Join a robot's upper arm tube to the joint housing at each of its ends. Take z = 0 at the housing's face, z along the tube.

The housing offers an 86 mm bore, eight M4 threads on a 99 mm circle (first at 22.5°) and a 4 mm dowel at 180° on that circle, 3.5 mm proud. The tube starts at z = 17. Its end is bored 82 mm for 27 mm, and it has sixteen countersunk M4 holes at z = 23.5, the first at 0°. Each screw can pull with 3.5 kN. A loose collar fills the gap between: 107.6 mm bore up to z = 8.5, then 82.2.

A harness socket sits on your inner end with two M2.5 screws at (36.8, ±7); its 5 mm lead arrives 30 mm off the axis. Bending is 106 N m standing and up to 167 moving, and it reverses. The tube must not slip. 600 a year.

Slip is the first risk, so the tube is clamped by friction and not located by screw shanks. The barrel is 82 h6, drawn at 81.98 mm, a close fit in the tube, with sixteen radial M4 threads. Its faces stay dry and bare. At a friction of 0.2 the screws could hold 0.2 × 3,500 N × 41 mm × 10 = 287 N m. Closing the fit takes part of that; I estimate that a barrel of 81.95 mm without a tolerance would keep 205 N m at 0.05 mm of play, but only 153 at the loosest fit, 14 short of the 167 asked. The barrel is therefore toleranced 82 h6, and I ask the tube's designer to bore its ends 82 H7: the play is then 0.057 mm at most, and about 193 N m remains. This is still to be tested.

The flange is 107 mm across and 4 mm thick, so M4 heads fit under the collar. Reversed bending works on its root. A 4 mm radius there ends 1 mm short of the heads. At the pilot's edge, 29 N/mm × 6.5 mm on a 4.5 mm section gives about 56 MPa. Smooth 6061 bears roughly 95, but that corner is sharp, so it needs a fatigue test.

It is turned from 6061-T6 tube, and its 70 mm bore lets the lead through. The 6 mm wall takes the socket's two threads in its end, at z = 42.

The model, in build123d:

```python
"""Arm spigot."""

import math
from collections import namedtuple
from types import SimpleNamespace
from build123d import *

Ring = namedtuple("Ring", "circle count start screw")  # a bolt circle: diameter, holes, first angle, metric size
Ball = namedtuple("Ball", "name bore d w")  # a ball bearing
PITCH = {2: 0.4, 2.5: 0.45, 3: 0.5, 4: 0.7, 5: 0.8, 6: 1, 8: 1.25}
CLEAR = {2.5: 2.9, 3: 3.4, 4: 4.5, 5: 5.5, 6: 6.6, 8: 9}
HEAD = {2.5: (4.5, 2), 3: (5.5, 2.5), 4: (7, 3), 5: (8.5, 4), 6: (10, 5), 8: (13, 6)}  # ISO 4762: head, key
PLAY = 0.05
SLIDE = 0.02  # off the barrel, which is toleranced 82 h6 for the tube's 82 H7 bore
LEAD = 0.5  # lead-in chamfer
CAP_LAND, CAP_SQUEEZE = 0.75, 0.25  # outside the O-ring's groove under each cap, and the part of its cord that is squeezed
WAY_PLAY = 0.25  # round a flange screw's head, on its way down from the cap's end
PASTE = 0.1  # thermal paste between motor case and housing
HEAD_H = 0.9
AIR_GAP = 0.4
SHIM = 0.3
TUBE_PROUD = 0.7
LIP = 1.5
WAVE_GAP = 1
BOSS_WALL = 3
UPPER_ARM = 425
POSE = {"base": -2.5, "shoulder": 6, "elbow": -84, "wrist 1": -117, "wrist 2": 85, "flange": 0}


def stacked(**sizes):
    """A joint's sizes, and the levels that follow from them: z runs from the seam at the output to the cap, x along the branch."""
    s = SimpleNamespace(**sizes)
    s.length = s.out + s.back
    s.top = s.length - s.cap_t
    s.cap_thread = s.lengths["cap"] - s.cap_t + 1
    s.roller_z = s.web_z + s.seal_w + 2
    s.relief_z = s.land + s.mount.screw + 1
    s.shelf_z = s.roller_z + s.register_h
    s.cup_z = s.roller_z + s.roller_w
    s.spline_z = s.cup_z + s.seat_h
    s.case_z = s.spline_z + s.spline_w
    s.shaft_z = s.spline_z - 2
    s.cam_z = s.shaft_z - 1.5 - s.tube_seal_w
    s.front_z = s.case_z + LIP
    s.trough = s.floor - s.spline_sink
    s.stack_z = s.case_z + s.trough + 0.5 + s.turns
    s.rotor_z = s.front_z + s.ball.w + 3
    s.plate_z = s.stack_z + s.stack + s.turns + 1
    s.deck_z = s.plate_z + s.plate_t
    s.brake_z = s.deck_z - s.brake_sink
    s.bearing_boss = s.ball.d + 2 * BOSS_WALL
    s.rear_z = s.brake_z - LIP - WAVE_GAP - s.ball.w
    s.hub_z = s.rear_z + s.ball.w
    s.ring_z = s.brake_z + s.brake_h + 0.5
    s.board_z = s.deck_z + SHIM + s.pillar_h
    s.track_z = s.board_z - HEAD_H - AIR_GAP
    s.tube_z = s.roller_z - 2
    s.tube_l = s.track_z + TUBE_PROUD - s.tube_z
    s.bend = 3.2 * s.harness
    s.lead_r = (s.board_d + s.rim_d) / 4
    s.lead_bend = 1.55 * s.motor_lead
    s.lead_hole = s.motor_lead + 2
    s.land_d = s.case_d + 2 * PASTE
    s.land_z = s.land_from, s.land_from + s.land_h
    s.way_in, s.way_out = [(s.mount.circle + side * HEAD[s.mount.screw][0]) / 2 + side * WAY_PLAY for side in (-1, 1)]
    s.groove_w, s.groove_deep = s.cord + 0.5, (1 - CAP_SQUEEZE) * s.cord
    s.groove_d = s.d - 2 * CAP_LAND - s.groove_w
    return s


LARGE = stacked(
    name="Large", d=116, out=74, back=63, branch=67, blend=6, taper=1, cap_t=3, cap=Ring(105, 4, 45, 3),
    wall=4, register_h=5, rim_d=99, rim_h=10, spigot_h=5, cord=1.5, land_from=72, land_h=20,  # housing inside
    way_start=22.5, way_slack=6, way_w=8, flute_d=12, pin_angle=0,  # the flange screws' ways, and the seat's pin between two of them
    pilot_d=86, pilot_h=3, mount=Ring(99, 8, 22.5, 4), mount_t=10, dowel=4,  # the face that one link gives the next
    flange_d=107, land=4, hub_d=50, root_r=2, web_z=5, web_d=90, seal_d=72, seal_w=7,  # output flange and lip seal
    roller_bore=24, roller_pitch=68, roller_d=90, roller_w=15, race=Ring(81, 12, 15, 4), seat_h=24, seat_land=7,  # output bearing
    cup_d=62, boss_d=48, boss_t=5, cup=Ring(36, 8, 22.5, 6), spline_d=85, spline_w=10, spline_pilot=66, spline=Ring(75, 12, 0, 4), spline_sink=4,  # gear
    case_d=97, floor=7, stator_d=85, stator_bore=60, stack=23, slots=24, poles=20, turns=3.5, plate_t=5, plate=Ring(91, 4, 45, 3), motor_angles=(0, 90, 180, 275),  # motor
    ball=Ball("6805", 25, 37, 7), tube_d=17, tube_seal_d=26, tube_seal_w=5, wave_t=0.35, end_d=24, flat=1, shaft_bore=18.5, rotor_seat=30,  # shafts
    brake_d=64, brake_h=12, brake_pilot=40, brake=Ring(54, 3, 30, 3), brake_angle=90, brake_sink=3,  # brake
    inner_track=(27, 40), outer_track=(42, 56), jack=Ring(21.5, 3, 0, 2.5), head_angles=(60, 70),  # encoders
    pillar=Ring(76, 3, 60, 3), pillar_h=15, board_d=88, board_flat=38, board_hole=13, harness=5, rise=12, motor_lead=4, plug=(12, 7), plug_x=28, link_x=36.8,  # electrics
    lengths=dict(mount=12, race=30, cup=30, spline=16, plate=10, motor=55, brake=16, board=6, cap=8, dowel=10, pin=20),  # screws
    rated=120, peak=200)
DOWEL_ANGLE = 180
LINK_EARS = 14
LINK_SCREW = 2.5
LINK_THREAD = 5
FOOT_H = 78
COLLAR_H = 17
BAND_D = 95
BAND_H = 13
ARM_BORE = 82
SPIGOT_BORE = 70
SPIGOT_H = 42
SPIGOT_ROOT_R = 4  # between a spigot's flange and its barrel, under the collar
ARM_SCREWS = Ring(BAND_D, 16, 0, 4)  # draw the tube tight on each spigot, so that friction carries the arm's bending moment
CASTER_H, SKIRT_H, SLOPE_H, NECK_H = 90, 30, 730, 52
MOUNT_Z = CASTER_H + SKIRT_H + SLOPE_H + NECK_H
DOWN = (Align.CENTER, Align.CENTER, Align.MAX)


def half_section(*corners):
    """The sketch of a turned piece, from corners (r, z), or (r, z, c) with a chamfer of c."""
    with BuildSketch(Plane.XZ) as sketch:
        Polygon(*[corner[:2] for corner in corners], align=None)
        for r, z, *size in corners:
            if size:
                chamfer(sketch.vertices().sort_by_distance((r, z, 0))[0], size[0])
    return sketch.sketch


def polar(r, angle):
    return r * math.cos(math.radians(angle)), r * math.sin(math.radians(angle))


def angles(ring):
    return [ring.start + 360 * k / ring.count for k in range(ring.count)]


def spots(ring):
    return [polar(ring.circle / 2, a) for a in angles(ring)]


def round_about(ring, z=0):
    """The places of a bolt circle at a height."""
    return [Pos(x, y, z) for x, y in spots(ring)]


def radial(ring, z, r=None):
    """Places round a cylinder, each with its z pointing outward."""
    return [Rot(0, 0, a) * Pos(r or ring.circle / 2, 0, z) * Rot(0, 90, 0) for a in angles(ring)]


def drilled(places, d, depth):
    """Holes that go down each place's z."""
    with Locations(*places):
        Cylinder(d / 2, depth, align=DOWN, mode=Mode.SUBTRACT)


def tapped(places, size, depth):
    """Blind threads, with the tap drill's run-out under them."""
    drilled(places, size, depth)
    drilled(places, size - PITCH[size], depth + 1.6 * PITCH[size])


def dowel_spot(s):
    return polar(s.mount.circle / 2, DOWEL_ANGLE)


def branch_face(s):
    """The end of a housing's branch: z points out of it, x toward the housing's output."""
    return Pos(s.branch, 0, s.out) * Rot(0, 90, 0)


def spigot_section():
    """The upper arm's bending moment passes from the barrel into the flange: a radius eases that corner, inside the screws' heads."""
    pilot, r = (LARGE.pilot_d - PLAY) / 2, (ARM_BORE - SLIDE) / 2
    root = (r, LARGE.land)
    with BuildSketch() as section:
        add(Plane.XZ.to_local_coords(half_section(
            (SPIGOT_BORE / 2, -LARGE.pilot_h, 1), (pilot, -LARGE.pilot_h, LEAD), (pilot, 0), (LARGE.flange_d / 2, 0), (LARGE.flange_d / 2, LARGE.land, LEAD),
            root, (r, SPIGOT_H, 1), (SPIGOT_BORE / 2, SPIGOT_H, 1))))
        fillet(section.vertices().sort_by_distance(root)[0], SPIGOT_ROOT_R)
    return Plane.XZ * section.sketch


def spigot_screws():
    return radial(ARM_SCREWS, COLLAR_H + BAND_H / 2, ARM_BORE / 2)


def link_spots(s):
    """Of the two screws that hold a harness socket on the end of a spigot or sleeve."""
    return [(s.link_x, side * LINK_EARS / 2) for side in (-1, 1)]


def link_screws(s, z=0):
    return [Pos(x, y, z) for x, y in link_spots(s)]


FOOT = Pos(0, 0, MOUNT_Z)
MOUNT_1 = FOOT * Pos(0, 0, FOOT_H)
JOINT_1 = MOUNT_1 * Rot(0, 0, 180 + POSE["base"])
MOUNT_2 = JOINT_1 * branch_face(LARGE)
JOINT_2 = MOUNT_2 * Rot(0, 0, POSE["shoulder"] - 90)
JOINT_3 = JOINT_2 * Pos(UPPER_ARM, 0, 0) * Rot(0, 0, 180)
MOUNT_3 = JOINT_3 * Rot(0, 0, POSE["elbow"] - 180)
LARGE.joints, LARGE.mounts = (JOINT_1, JOINT_2, JOINT_3), (MOUNT_1, MOUNT_2, MOUNT_3)

with BuildPart() as part:
    revolve(spigot_section(), Axis.Z)
    drilled(round_about(LARGE.mount, LARGE.land), CLEAR[LARGE.mount.screw], LARGE.land)
    drilled([Pos(*dowel_spot(LARGE), LARGE.land)], LARGE.dowel + PLAY, LARGE.land)
    drilled(spigot_screws(), ARM_SCREWS.screw, ARM_BORE - SPIGOT_BORE)
    tapped(link_screws(LARGE, SPIGOT_H), LINK_SCREW, LINK_THREAD)

result = part.part
```
